At the end of a quadcopter's arm, something must carry the motor beyond the tube. The datum is the motor's axis, with the arm towards −x.

- The arm is a 12 mm square tube ending at x = −17.5, with vertical M3 screws at x = −21.5 and −31.5.
- The motor is 27.7 mm across. Its M3 screws come from below, on two crossed spans, along x and y; any span from 15 to 19 mm must fit.
- A 1.6 mm guard plate lies between this part and the motor. The turning shaft ends level with this part's top.
- Cooling air leaves the motor through 4 mm holes on the diagonals, 8.8 mm out.
- Loads are 6 N upward, and an estimated 47 N in a drop.
- The motor may reach 90 °C.
- 8,000 a year.

Heat and bending choose the sheet: FR4 stays stiff at 90 °C, and 2 mm is thick enough. The weakest place is the screw hole at −21.5 mm, where 8.3 mm of width is left. Thrust gives 6 × 21.5/(8.3 × 2²/6) = 23 MPa there. At 300 MPa it bears 77 N, against 49 N for 1.6 mm sheet.

The seat is a routed square with its corners on the x and y axes, so there is material around the motor screws. From it an 11.5 mm wide tongue runs back over the tube, to 34.5 mm from the motor's axis, just inside the tube's width.

Four radial slots, 3.2 mm wide, take the range of screw spans. An 8 mm hole keeps the shaft's end free. The square's sides are notched under the cooling holes. The tongue covers about a third of the inner two, because cutting it there would narrow it where it bends.

CAD program (build123d, mm):

```python
"""Motor seat. Notched under the vents; the tongue keeps its full width past the inner two."""

import math
from build123d import *

WHEELBASE = 330
MOTOR_R = WHEELBASE / 2
ARM_ANGLES = (0, 90, 180, 270)  # right, back, left, front
SEAT_SHEET = 2
CORNER_R = 1.2  # the least inside radius of a routed plate
M3_HOLE = 3.2
SEAT_SCREWS = (133.5, 143.5)
SEAT_POINT = 14
SEAT_TONGUE, SEAT_TONGUE_W = 34.5, 11.5
MOTOR_SPAN = (15, 19)  # motor face: slots for the 16 x 19 mm M3 pattern
MOTOR_EYE = 8  # keeps the turning shaft's end free
VENT_D, VENT_AT = 4, 8.8  # cooling air leaves between the screws, through motor base, guard and seat
LEAD_ANGLE = 45


def polar(radius, angle):
    return radius * math.cos(math.radians(angle)), radius * math.sin(math.radians(angle))


VENTS = [polar(VENT_AT, LEAD_ANGLE + a) for a in ARM_ANGLES]  # in the motor, the leads take the place of the first


def motor_face():
    """The openings under a motor, alike in seat and guard."""
    with BuildSketch() as openings:
        Circle(MOTOR_EYE / 2)
        with PolarLocations(sum(MOTOR_SPAN) / 4, 4):
            SlotCenterToCenter((MOTOR_SPAN[1] - MOTOR_SPAN[0]) / 2, M3_HOLE)
    return openings.sketch


openings = motor_face()
with BuildPart() as seat:
    with BuildSketch() as plan:
        RegularPolygon(SEAT_POINT, 4)
        with Locations(*VENTS):
            Circle(VENT_D / 2, mode=Mode.SUBTRACT)
        Rectangle(SEAT_TONGUE, SEAT_TONGUE_W, align=(Align.MAX, Align.CENTER))
        mouths = [v for v in plan.vertices() if VENT_AT < math.hypot(v.X, v.Y) < VENT_AT + VENT_D / 2]
        fillet([v for v in plan.vertices() if v not in mouths], CORNER_R)
        add(openings, mode=Mode.SUBTRACT)
        with Locations(*[(x - MOTOR_R, 0) for x in SEAT_SCREWS]):
            Circle(M3_HOLE / 2, mode=Mode.SUBTRACT)
    extrude(amount=SEAT_SHEET)

result = seat.part
```
